A combat robot's cutting disc must be joined to its spindle so that the disc can be changed from below while the joint to the spindle stays shut.

Heights are from the disc's underside, which is level with a shoulder on the spindle, 34 mm across.

- Spindle: 25.01 mm across, with a keyway for an 8 × 7 × 20 key centred at 17 mm.
- Disc: 12.7 mm thick, 40 mm bore, six 9 mm holes on a 70 mm circle. The screws are M8 × 25, from below.
- At 34 mm the piece presses on a thin shield and a bearing's inner ring, 38.4 mm across. A nut clamps the whole stack.
- A fixed housing begins at 27 mm, with a 52 mm bore.
- Loads: a level blow of 10 kN on the disc, and 15 N m through the key. Speed 2,500 rpm.
- One a year.

To free the disc downward, the hub needs a flange above it and a pilot inside it. I turn both in one piece from quenched and tempered 42CrMo4, which holds the threads through repeated disc changes.

- The pilot, 39.97 mm across and as long as the disc is thick, takes the blow: 10 kN over about 40 × 12.2 mm is 20 MPa. The screws only clamp.
- The flange is 88 mm across and 12.5 mm thick, with six M8 threads. A 25 mm screw passes 12.7 mm of disc and ends 0.2 mm short of the top. The flange stops at 25.2 mm, 1.8 mm under the housing.
- A 38 mm nose goes on into the housing's bore and presses on the bearing ring at 34 mm.

The 25.03 mm bore slides on by hand with 0.02 mm of clearance, and the nut clamps the hub endwise. Pilot, flange face and bore are finished in one chucking, so the disc runs true. The keyway is broached through.

The model, in build123d:

```python
"""Flywheel hub."""

import math
from build123d import *

LEAD_IN = 0.5  # all other cut edges are deburred by hand
BEARING_ID = 25
SLIP = 0.03  # the pilot's clearance in the disc's bore
FLYWHEEL_KEY = (8, 7, 20, 4, 3.3)
SHIELD_Z = 56
DISC_T = 12.7
DISC_Z = 22
DISC_PILOT_D, DISC_PCD, DISC_SCREWS = 40, 70, 6
DISC_FLANGE_D, DISC_FLANGE_T, DISC_NOSE_D = 88, 12.5, 38
FLYWHEEL_BORE = BEARING_ID + 0.03  # bored to slide over the 25.01 spindle; the nut clamps it endwise
UP = (Align.CENTER, Align.CENTER, Align.MIN)


def polar(r, angle):
    return r * math.cos(math.radians(angle)), r * math.sin(math.radians(angle))


def bolt_circle(pcd, count, start=0):
    return [polar(pcd / 2, start + 360 * k / count) for k in range(count)]


def rod(d, z0, z1, mode=Mode.ADD):
    with Locations((0, 0, z0)):
        Cylinder(d / 2, z1 - z0, align=UP, mode=mode)


def rims(part, d, *zs):
    """The circular edges of one diameter at these heights."""
    circles = part.edges().filter_by(GeomType.CIRCLE)
    return [e for e in circles if abs(2 * e.radius - d) < 0.002 and any(abs(e.arc_center.Z - z) < 0.002 for z in zs)]


def hub_keyway(key, bore, z0, z1):
    """A broached keyway on the +x side of a bore."""
    with Locations((0, 0, z0)):
        Box(bore / 2 + key[4], key[0], z1 - z0, align=(Align.MIN, Align.CENTER, Align.MIN), mode=Mode.SUBTRACT)


FLYWHEEL_HUB_L = SHIELD_Z - DISC_Z

with BuildPart() as hub:
    rod(DISC_PILOT_D - SLIP, 0, DISC_T)
    rod(DISC_FLANGE_D, DISC_T, DISC_T + DISC_FLANGE_T)
    rod(DISC_NOSE_D, DISC_T + DISC_FLANGE_T, FLYWHEEL_HUB_L)
    Hole(FLYWHEEL_BORE / 2)
    chamfer(rims(hub, DISC_PILOT_D - SLIP, 0) + rims(hub, FLYWHEEL_BORE, 0, FLYWHEEL_HUB_L), LEAD_IN)
    hub_keyway(FLYWHEEL_KEY, BEARING_ID, 0, FLYWHEEL_HUB_L)
    with Locations(*bolt_circle(DISC_PCD, DISC_SCREWS, 30)):
        Hole(8 / 2)

result = hub.part
```
